The last gear of a tow tractor's drive sits on the wheel shaft and runs in oil at 75 rpm. It meshes with a 17-tooth spur pinion of module 2.5, 20° pressure angle, at 88.75 mm centre distance; the stage must reduce by 3.18. The pinion's teeth cover the gear's place with 2 mm to spare on each side.

The shaft's seat is 50.05 mm in diameter and 30 mm long, from a 60 mm collar to the shaft's end. It has a seat for a 14 × 9 × 25 key. No nut or ring fits behind the gear. The case leaves a radius of 73 mm round the shaft.

Torque is 220 Nm in steady pull, 300 Nm at peak and 360 Nm when the brake drops, in both directions. 120 gears a year.

A ratio of 3.18 to 17 teeth asks for 54, which also gives the right centre distance: 2.5 × 71 / 2 = 88.75 mm. The tip diameter is 140 mm, inside the case.

The teeth use the seat's full 30 mm. At 360 Nm they carry 360 / 0.0675 = 5.3 kN, or about 5,330 / (30 × 2.5 × 0.40) = 178 MPa at the root. Case-hardened 16MnCr5 bears this, and its hard flanks resist wear. Each tooth is thinned by 0.12 mm for backlash.

With no nut behind it, the gear must hold itself. The bore is ground to 50 mm after hardening, so the shaft is 0.05 mm over. That presses with about 89 MPa and, at a friction of 0.1, holds more than 900 Nm, even with the keyway taken off. The broached keyway is a backup.

The body stays a plain disc, turned and then hobbed. A recess round the bore would soften the ring that grips the shaft.

The part in CadQuery (millimetres):

```python
"""Final gear. z runs along the shaft from the middle of the wheel; the gear bears on the collar at z = 106."""

import math
import cadquery as cq

FINAL = (2.5, 17, 54)
BACKLASH, KEYWAY_R = 0.12, 0.5
GEAR_SEAT = 50
FINAL_X = (106, 136)
GEAR_KEY = (14, 9, 25)


def sin(a):
    return math.sin(math.radians(a))


def cos(a):
    return math.cos(math.radians(a))


def polar(r, a):
    return r * cos(a), r * sin(a)


def gear_outline(module, teeth):
    """Involute teeth, 20 degrees, thinned by the backlash."""
    pitch = module * teeth / 2
    base, root, tip = pitch * cos(20), pitch - 1.25 * module, pitch + module
    involute = lambda r: math.sqrt((r / base) ** 2 - 1) - math.acos(base / r)
    half = lambda r: math.degrees((math.pi * module / 2 - BACKLASH) / (2 * pitch) + involute(pitch) - involute(r))
    step = 360 / teeth
    radii = [root + (tip - root) * (k / 4) ** 1.5 for k in range(5)]

    outline = cq.Workplane("XY", origin=(0, 0, FINAL_X[0])).moveTo(*polar(root, -half(root)))
    for k in range(teeth):
        a = k * step
        outline = (
            outline
            .spline([polar(r, a - half(r)) for r in radii[1:]], includeCurrent=True)
            .threePointArc(polar(tip, a), polar(tip, a + half(tip)))
            .spline([polar(r, a + half(r)) for r in radii[-2::-1]], includeCurrent=True)
            .threePointArc(polar(root, a + step / 2), polar(root, a + step - half(root)))
        )
    return outline.close()


def keyway(bore, key):
    """Depth of a DIN 6885 keyway from the axis."""
    return bore / 2 + {6: 2.8, 8: 3.3, 10: 3.3, 14: 3.8}[key]


def keyed_bore(bore, key):
    depth = keyway(bore, key)
    way = (
        cq.Workplane("XY")
        .center(depth / 2, 0)
        .rect(depth, key)
        .extrude(400)
        .edges("|Z").edges(">X")
        .fillet(KEYWAY_R)
    )
    return cq.Workplane("XY").circle(bore / 2).extrude(400).union(way)


gear = (
    gear_outline(FINAL[0], FINAL[2])
    .extrude(FINAL_X[1] - FINAL_X[0])
    .cut(keyed_bore(GEAR_SEAT, GEAR_KEY[0]))
)

result = gear
```
